This plate carries a three-armed robot and shares a drone boom's load. Datum: boom axis, x right, y up, mm.

- Side plates, 3 thick with their inner faces at x = ±112, have M4 clearance holes at (−112, −8), (112, −8) and (112, 76), each with a 5.7 × 3.2 slot 8.25 above and below.
- The boom's tube comes from behind: spigot 29.9 across, 2.8 long with a 0.5 chamfer at its end, M4 threads at (±14, ±14). It pushes 2.5 kN in the plate's plane.
- Three drives lie on the front, 120° apart. The first has M3 screws at (−47.5, 30) and (−47.5, 83). Its arm, centred on x = 0 and 46 wide over its joints, reaches 63 from an axis at y = 45.5, 11 ahead of the plate, and swings back to 25° past parallel with the plate. Its guard has a 16 × 3 tab at (−72, 42), turned 46°.
- Range finder at (40, 60): two 14.8 barrels 14 apart, M2 at ±25 vertically. Lamp at (67, 77): 12.5 barrel, M2 at ±10.5.

Damp, dusty air; 30 a year.

The 2.5 kN acts in the plane, so a flat plate suits it. I rout it from 3 mm 7075-T6 and anodise it. The spigot's chamfer leaves 2.3 mm of its length to bear on the 30 mm seat, so the bearing stress is 2,500/(30 × 2.3) = 36 MPa.

The arms swing through the plate's plane, so the outline is a pinwheel with an open bay for each. Between the bays, lobes reach out to the side plates. Each lobe ends in two 5.5 mm tabs that take the shear. A T-slot between them holds an M4 lock nut, so a screw from outside pulls the joint tight without a bracket.

Under each drive a 24 × 38 mm window lets air reach the motor. The guards get slots of 16.2 × 3.2 mm. All square slots have corner reliefs of 1.1 mm radius, because a 2 mm cutter cannot leave a sharp corner. The barrels of the range finder and lamp pass through clearance holes, with M2 holes beside them.

CAD program (CadQuery, mm):

```python
"""Base plate. A pinwheel with a bay for each crank, and lobes that reach the side plates."""

import math
import cadquery as cq

PLATE = 3
SLOT = PLATE + 0.2
RELIEF_R, RELIEF_IN = 1.1, 0.7  # corner reliefs for a 2 mm router bit
CLEAR = {2: 2.3, 2.2: 2.5, 3: 3.3, 4: 4.3}
FIN_TAB = 16
SIDE_X = 112
TAB_AT, TAB_W, NUT_SEAT, NUT_POCKET, SCREW_SLOT = 8.25, 5.5, 4, (6, 7.3), 13.5  # tab, slot and captive nut joints of the plates
JOINT_HIGH, JOINT_LOW = 76, -8
FLANGE_SCREW = 4
FLANGE_SCREW_AT = 14
REGISTER_D = 30
RANGER_AT, RANGER_LENS, RANGER_SCREW = (40, 60), 14, 25
LAMP_AT, LAMP_D, LAMP_SCREW = (67, 77), 12.5, 10.5
ARMS = (0, 120, 240)
SHAFT_R = 45.5
SERVO_L = 44
SERVO_W = 22
SERVO_X = -19
LUG_Z = -10
LUG_T = 2.5
LUG_PITCH = 53
SERVO_MID = (SERVO_L - SERVO_W) / 2
BLOCK_SCREW = 16
BLOCK_X = SERVO_X + LUG_Z - LUG_T
BLOCK_Y = [SHAFT_R + SERVO_MID + s * LUG_PITCH / 2 for s in (-1, 1)]
GUARD_AT = (-72, 42)
GUARD_ANGLE = 46


def polar(r, angle):
    return r * math.cos(math.radians(angle)), r * math.sin(math.radians(angle))


def turned(point, angle):
    c, s = polar(1, angle)
    return (point[0] * c - point[1] * s, point[0] * s + point[1] * c, *point[2:])


def outline(corners, radius):
    """A polygon with round corners; a corner's third number is a radius of its own."""
    body = cq.Workplane("XY").polyline([c[:2] for c in corners]).close().extrude(PLATE)
    for x, y, *own in corners:
        if r := own[0] if own else radius:
            body = body.edges(cq.selectors.NearestToPointSelector((x, y, PLATE / 2))).fillet(r)
    return body


def mortise(length, width):
    """A square-ended slot with relieved corners."""
    body = cq.Workplane("XY").rect(length, width).extrude(PLATE)
    x, y = length / 2 - RELIEF_IN, width / 2 - RELIEF_IN
    for s in (-1, 1):
        body = body.union(cq.Workplane("XY").pushPoints([(-x, s * y), (x, s * y)]).circle(RELIEF_R).extrude(PLATE))
    return body


def with_tabs(plate, place, width):
    """Tabs that stand out toward the place's +X, with relieved corners."""
    tabs = [(PLATE / 2 - 0.5, s * TAB_AT) for s in (-1, 1)]
    reliefs = [(RELIEF_IN, s * TAB_AT + t * (width / 2 + RELIEF_IN)) for s in (-1, 1) for t in (-1, 1)]
    plate = plate.union(place.pushPoints(tabs).rect(PLATE + 1, width).extrude(PLATE))
    return plate.cut(place.pushPoints(reliefs).circle(RELIEF_R).extrude(PLATE))


def with_joints(plate, places):
    """Two tabs and a T-slot for an M4 screw and lock nut, at each place on the plate's edge."""
    for place in places:
        plate = (
            with_tabs(plate, place, TAB_W)
            .cut(place.slot2D(2 * SCREW_SLOT, CLEAR[4]).extrude(PLATE))
            .cut(place.moveTo(-NUT_SEAT - NUT_POCKET[0] / 2, 0).rect(*NUT_POCKET).extrude(PLATE).edges("|Z").fillet(RELIEF_R))
            .cut(place.moveTo(-NUT_SEAT - RELIEF_R, 0).slot2D(NUT_POCKET[1] + 2 * RELIEF_R, 2 * RELIEF_R, 90).extrude(PLATE))
        )
    return plate


def edge(side, y):
    """A place on the right (1) or left (-1) edge of a plate that spans the frame."""
    return cq.Workplane(cq.Plane(origin=(side * SIDE_X, y, 0), xDir=(side, 0, 0), normal=(0, 0, 1)))


BASE_JOINTS = [(-1, JOINT_LOW), (1, JOINT_LOW), (1, JOINT_HIGH)]
FLANGE_SCREWS = [(i * FLANGE_SCREW_AT, j * FLANGE_SCREW_AT) for i in (-1, 1) for j in (-1, 1)]

bay = [(21, 33, 3), (-19, 33, 3), (-24, 60, 10), (-24, 88.5, 2), (-58, 88.5, 3)]
top, left, right = [[turned(c, a) for c in bay] for a in ARMS]
corners = [(32, 95), *top, (-97, 11), (-SIDE_X, JOINT_LOW + 17, 0), (-SIDE_X, JOINT_LOW - 17, 0), (-86, -24), *left, (16, -93, 7), (19, -44), *right[:4], (SIDE_X, JOINT_LOW - 20, 0),
           (SIDE_X, JOINT_LOW + 17, 0), (102, 11), (92, 24), (97, 52), (SIDE_X, JOINT_HIGH - 20, 0), (SIDE_X, JOINT_HIGH + 20, 0)]
plate = with_joints(outline(corners, 4), [edge(*j) for j in BASE_JOINTS])

# the seat for the boom tube's spigot, and the holes for its four M4 screws
plate = plate.cut(cq.Workplane("XY").circle(REGISTER_D / 2).extrude(PLATE))
plate = plate.cut(cq.Workplane("XY").pushPoints(FLANGE_SCREWS).circle(CLEAR[FLANGE_SCREW] / 2).extrude(PLATE))

block_screws = cq.Workplane("XY").pushPoints([(BLOCK_X - BLOCK_SCREW, y) for y in BLOCK_Y]).circle(CLEAR[3] / 2).extrude(PLATE)
guard = mortise(FIN_TAB + 0.2, SLOT).rotate((0, 0, 0), (0, 0, 1), GUARD_ANGLE).translate((*GUARD_AT, 0))
vent = (  # cools the servo
    cq.Workplane("XY")
    .moveTo(BLOCK_X - 11, SHAFT_R + SERVO_MID)
    .rect(24, 38)
    .extrude(PLATE)
    .edges("|Z")
    .fillet(5)
)
for angle in ARMS:
    for opening in (block_screws, guard, vent):
        plate = plate.cut(opening.rotate((0, 0, 0), (0, 0, 1), angle))

ranger = cq.Workplane("XY", origin=(*RANGER_AT, 0))
for s in (-1, 1):
    plate = plate.cut(ranger.moveTo(0, s * RANGER_LENS / 2).circle(RANGER_LENS / 2 + 0.7).extrude(PLATE))
plate = plate.cut(ranger.pushPoints([(0, -RANGER_SCREW), (0, RANGER_SCREW)]).circle(CLEAR[2] / 2).extrude(PLATE))

lamp = cq.Workplane("XY", origin=(*LAMP_AT, 0))
plate = plate.cut(lamp.circle(LAMP_D / 2 + 0.15).extrude(PLATE))
plate = plate.cut(lamp.pushPoints([(0, -LAMP_SCREW), (0, LAMP_SCREW)]).circle(CLEAR[2] / 2).extrude(PLATE))

result = plate
```
